Part: the spacer between a swivel bearing and the turntable above it, on a robot arm. Heights run from the bearing's top face.

The bearing's inner ring has an 80 mm bore and ten M5 threads on a 97 mm circle. The turntable's underside is at 14 mm, with a recess 112 mm across and 2.4 mm deep, cut 1.5 mm deeper inside 88 mm diameter. The spacer must centre the turntable on the bearing.

A spring-steel disc, 0.4 mm thick, is clamped between spacer and recess. It must be gripped only outside 88 mm diameter and be free to flex 0.5 mm up or down inside that. Its centre is fixed to a 62 mm hub that stands inside the spacer and turns with it.

Outside, a fixed stop begins at 133 mm diameter. The arm tips the joint with 230 N m. Grease and felt dust only. We make thirty a year.

The ring has two centring jobs and one clamping job, all about one axis, so it is turned from 6061, with spigot and rim cut in one chucking.

A 4 mm spigot enters the bearing's 80 mm bore. The ring stands 16 mm high, so its 112 mm rim enters the recess by 2 mm, and the 0.4 mm disc fills the rest. Both fits have 0.05 mm of play.

The top face touches the disc only outside 88 mm. Inside that it is cut back 1.5 mm, three times the flex asked for. The 70 mm bore leaves 4 mm round the hub.

Ten 5.5 mm holes let the turntable's screws pass to the bearing. At 230 N m the most loaded screw sees 4 × 230 / (10 × 0.097) = 950 N, a small part of an M5's preload, so the joint stays shut. Aluminium is strong enough and keeps the ring light.

The model, in build123d:

```python
"""Swivel ring."""

import math
from build123d import *

CLEAR = {3: 3.4, 4: 4.5, 5: 5.5, 6: 6.6, 8: 9}
LEAD_IN = 0.5
PLAY = 0.05


def ring(diameter, angles):
    return [(diameter / 2 * math.cos(math.radians(a)), diameter / 2 * math.sin(math.radians(a))) for a in angles]


def evenly(count, first=0):
    return [first + k * 360 / count for k in range(count)]


SPIGOT = 4
ROLLER_BORE = 80
TABLE_SCREWS = ring(97, evenly(10))
TABLE_Z = 795
RING_D = 112
RING_GAP = 14
RING_BORE = 70
FLEX_Z = TABLE_Z + 2
FLEX_FREE = 88
FLEX_ROOM = 1.5
UNDER_TOP = (Align.CENTER, Align.CENTER, Align.MAX)


def above(spots, z):
    return [Pos(x, y, z) for x, y in spots]


def half_section(*corners):
    """Half the section of a turned piece from corners (diameter, z); a third number chamfers that corner."""
    points = [Vector(c[0] / 2, c[1]) for c in corners]
    outline = []
    for k, (point, corner) in enumerate(zip(points, corners)):
        neighbours = (points[k - 1], points[(k + 1) % len(points)])
        outline += [point + (n - point).normalized() * corner[2] for n in neighbours] if len(corner) > 2 else [point]
    with BuildSketch(Plane.XZ) as section:
        with BuildLine():
            Polyline(outline, close=True)
        make_face()
    return section.sketch


def plain_holes(places, d, depth):
    with Locations(*places):
        Cylinder(d / 2, depth, align=UNDER_TOP, mode=Mode.SUBTRACT)


top, spigot, rim = FLEX_Z - TABLE_Z + RING_GAP, ROLLER_BORE - PLAY, RING_D - PLAY
with BuildPart() as spacer:
    revolve(half_section(
        (RING_BORE, -SPIGOT), (spigot, -SPIGOT, LEAD_IN), (spigot, 0), (rim, 0, LEAD_IN), (rim, top, LEAD_IN), (FLEX_FREE, top, LEAD_IN),
        (FLEX_FREE, top - FLEX_ROOM), (RING_BORE, top - FLEX_ROOM, LEAD_IN)), Axis.Z)
    plain_holes(above(TABLE_SCREWS, top), CLEAR[5], top)

result = spacer.part
```
